In a robot's balancing cylinder, oil on the rod side presses against this part at up to 273 bar, and 347 bar when the burst disc opens; behind it is air. It travels 238 mm in a honed 60 mm bore, 400 cylinders a year. The 30 mm rod ends in a shoulder and an M24 × 2 stud 29 mm long, with an O-ring of 20.5 × 2.4 mm at the shoulder, on a neck of Ø21 × 3.15 mm. At the shortest position 35 mm are free between that shoulder and the cylinder's bottom. The running seal is 60 × 49 × 4.2 mm, and the guide is a strip 9.5 × 1.5 mm. No metal may touch the bore, and the gap behind the seal must stay under 0.16 mm.

Pull on the rod is 27.3 N/mm² × 2,121 mm² = 58 kN, and all of it passes through the M24 thread. So the thread runs nearly the whole length, and the piston is 30 mm long, 5 mm less than the room. It is turned from C45 bar with grooves and thread in one chucking, which keeps them on one axis.

The lands are Ø59.8 mm, 0.1 mm clear a side; with h8 and an H8 bore the gap stays under 0.16 mm. The seal's groove lies toward the oil and the guide strip's toward the air, where no pressure loads the strip.

A counterbore at the rod end holds the O-ring, so no oil escapes along the thread. Two Ø6 mm holes in the back take a pin spanner. An M8 set screw locks the thread from the side; it sits in the floor of the guide groove, where the strip covers it.

The part in build123d (millimetres):

```python
"""Piston."""

import math
from typing import NamedTuple
from build123d import *

PITCH = {3: 0.5, 4: 0.7, 5: 0.8, 6: 1, 8: 1.25, 10: 1.5, 12: 1.75, 16: 2, 20: 2.5, 24: 3}
TAP_DRILL = {3: 2.5, 4: 3.3, 5: 4.2, 6: 5, 8: 6.8, 10: 8.5, 12: 10.2, 16: 14, 20: 17.5, 24: 21}
DRILL_POINT, TWIST_POINT = 140, 118
MIDDLE = [(0, 0)]


class Holes(NamedTuple):
    """A pattern of like holes that go into a face; the plane's z points out of the face."""
    plane: Plane
    points: list
    d: float
    depth: float
    kind: str = "drilled"  # drilled, countersunk, tapped, reamed or honed
    through: bool = False
    sunk: tuple = ()  # counterbore or spot face: diameter, and how far it rises above the plane
    pitch: float = 0

    @property
    def places(self):
        return [self.plane.location * Pos(x, y, 0) for x, y in self.points]

    @property
    def drill_depth(self):
        return self.depth + (0 if self.through else 3 * self.pitch)

    @property
    def point(self):
        return TWIST_POINT if self.kind in ("reamed", "honed") or not (self.through or self.pitch) else DRILL_POINT

    @property
    def drill_d(self):
        return TAP_DRILL[self.d] if self.pitch and self.pitch == PITCH.get(self.d) else self.d - self.pitch


def tapped(plane, points, d, depth, through=False, sunk=(), pitch=0):
    return Holes(plane, points, d, depth, "tapped", through, sunk, pitch or PITCH[d])


def bores(*patterns):
    """The metal that these patterns of holes take away."""
    out = []
    for h in patterns:
        r, core = h.d / 2, h.drill_d / 2
        mouth = [(0, h.sunk[1]), (h.sunk[0] / 2, h.sunk[1]), (h.sunk[0] / 2, 0), (r, (r - h.sunk[0] / 2) * (h.kind == "countersunk"))] if h.sunk else [(0, 0), (r, 0)]
        run_out = [(core, -h.depth), (core, -h.drill_depth)] if h.drill_depth > h.depth else []
        point = 0 if h.through else core / math.tan(math.radians(h.point / 2))
        hole = spun([*mouth, (r, -h.depth), *run_out, (0, -h.drill_depth - point)])
        out += [place * hole for place in h.places]
    return out


def under(z, x=0, y=0):
    return Plane((x, y, z), (1, 0, 0), (0, 0, -1))


def outline(points):
    """A polygon; a third number rounds that corner."""
    points = [p for p, q in zip(points, points[1:] + points[:1]) if tuple(p[:2]) != tuple(q[:2])]
    with BuildSketch() as sketch:
        with BuildLine():
            Polyline([p[:2] for p in points], close=True)
        make_face()
        for p in points:
            if len(p) > 2 and p[2]:
                fillet(sketch.vertices().sort_by_distance((*p[:2], 0))[0], p[2])
    return sketch.sketch


def spun(profile, plane=Plane.XY):
    """A profile of (radius, height) revolved about the plane's z."""
    with BuildPart() as part:
        with BuildSketch(Plane(plane.origin, plane.x_dir, -plane.y_dir)):
            add(outline(profile))
        revolve(axis=Axis(plane.origin, plane.z_dir))
    return part.part


def ring(r0, r1, h0, h1, plane=Plane.XY):
    return spun([(r0, h0), (r1, h0), (r1, h1), (r0, h1)], plane)


def pair(x=0, y=0):
    return [(x, y), (-x, -y)]


def radial(plane, r, angle, h):
    """A face on a cylinder about the plane's z, looking outward; its x runs along that cylinder."""
    out = plane.x_dir * math.cos(math.radians(angle)) + plane.y_dir * math.sin(math.radians(angle))
    return Plane(plane.origin + out * r + plane.z_dir * h, plane.z_dir, out)


RELIEF = 3.15
BORE = 60
ROD_THREAD = 24
PISTON_L = 30
PISTON_RING_R = 12.4
PISTON_GROOVES = {"Piston guide band": (BORE - 3, 5, 9.7), "Piston seal": (BORE - 11, 20, 4.2)}
METAL_GAP = 0.1  # a side, which the guide strip keeps; 0.16 at most with lands h8 and bore H8


def drilled(profile, holes):
    """A turned piece with its holes."""
    with BuildPart() as part:
        add(spun(profile))
        add(bores(*holes.values()), mode=Mode.SUBTRACT)
    return part.part


PISTON = [(ROD_THREAD / 2, 0), (BORE / 2 - 1, 0), (BORE / 2 - METAL_GAP, 2), (BORE / 2 - METAL_GAP, PISTON_L - 2), (BORE / 2 - 1, PISTON_L),
          (PISTON_RING_R, PISTON_L), (PISTON_RING_R, PISTON_L - RELIEF), (ROD_THREAD / 2, PISTON_L - RELIEF)]
PISTON_HOLES = {"pin spanner": Holes(under(0), pair(19), 6, 6), "set screw": tapped(radial(Plane.XY, BORE / 2, 90, 10), MIDDLE, 8, (BORE - ROD_THREAD) / 2 + 1.5, True)}


def groove(d, z, width, to):
    return ring(*sorted((d / 2, to / 2)), z, z + width)


with BuildPart() as part:
    add(drilled(PISTON, PISTON_HOLES))
    add([groove(*g, BORE) for g in PISTON_GROOVES.values()], mode=Mode.SUBTRACT)

result = part.part
```
